Design the wall between a nailer's air reservoir and the return chamber round its cylinder sleeve. Heights are from the housing's seat, on the cylinder's axis.

- Seat: a bore of 74 mm, 9 mm deep. Its floor has a 70.2 mm opening; four bosses about 11 mm wide, centred at (±26, ±26), stand level with the floor. The joint must be airtight.
- Sleeve: a 60.1 mm land at height 110 carries an O-ring of 2.5 mm cord in a groove with a 56.5 mm floor. The part must seal on this ring.
- The sleeve's collar, 66 mm wide, has its underside at 117. Leave some play there.
- Between heights 15 and 29 keep 64 mm clear inside for a valve band.
- Room outside: 75 mm diameter above the seat.
- Load: 8.3 bar outside with the chamber empty; oily air.
- 30,000 a year, fitted by hand.

The air itself can hold this part down. Reservoir pressure acts on the ring between the 74 mm seat and the 60.5 mm bore: 1,426 mm² x 0.83 = 1.2 kN toward the seat. So it needs no screws, only 0.8 mm of play under the collar.

I injection mould it in PA6-GF30 as a bell 116.2 mm tall with walls of about 3 mm. Outside pressure gives a hoop stress of roughly 0.83 x 35 / 3 = 10 MPa. A long free tube of this wall would buckle near 1.0 MPa, and the supported ends add to that.

At the foot, a 70.8 mm spigot 2.8 mm high leaves room under the rim for a 2 mm O-ring, squeezed 20% in the seat. The top narrows to the 60.5 mm bore, which squeezes the sleeve's ring by 20%; a cone leads the ring in. The gate sits in a pocket 0.7 mm deep, so its scar cannot touch the collar.

The model, in CadQuery:

```python
"""Sleeve flange. A bell between the housing's seat and the sleeve; it encloses the return chamber. Its lower ring lies under the rim; a cone leads the sleeve's ring in."""

import cadquery as cq

SEAT_Z = 153  # this and COLLAR, the top of the sleeve's collar, are heights in the whole nailer; the part itself stands on the seat at z = 0
SEAT_D = 74
COLLAR = 273
SLEEVE_PLAY = 0.8  # between the flange's top and the sleeve's collar
BELL_TOP = COLLAR - 3 - SLEEVE_PLAY
GATE_SINK = 0.7  # the gate lies so much below the top face, so that its scar touches nothing

FLANGE_BORE, FLANGE_STEP, BELL = 60.5, 2.8, BELL_TOP - SEAT_Z

rim, bore = SEAT_D / 2 - 0.15, FLANGE_BORE / 2
flange = (
    cq.Workplane("XZ")
    .polyline([(33.8, 0), (35.4, 0), (35.4, FLANGE_STEP), (rim, FLANGE_STEP), (35.8, BELL - 14), (33.6, BELL - 8), (33.2, BELL), (bore + 0.9, BELL),
               (bore - 0.03, BELL - 2.5), (bore + 0.04, BELL - 10), (32.85, BELL - 15)])
    .close()
    .revolve(360, (0, 0), (0, 1))
)

# pocket for the gate
pocket = (
    cq.Workplane("XY", origin=(bore, 0, BELL - GATE_SINK))
    .box(rim - bore, 5, GATE_SINK, centered=(False, True, False))
)

result = flange.cut(pocket)
```
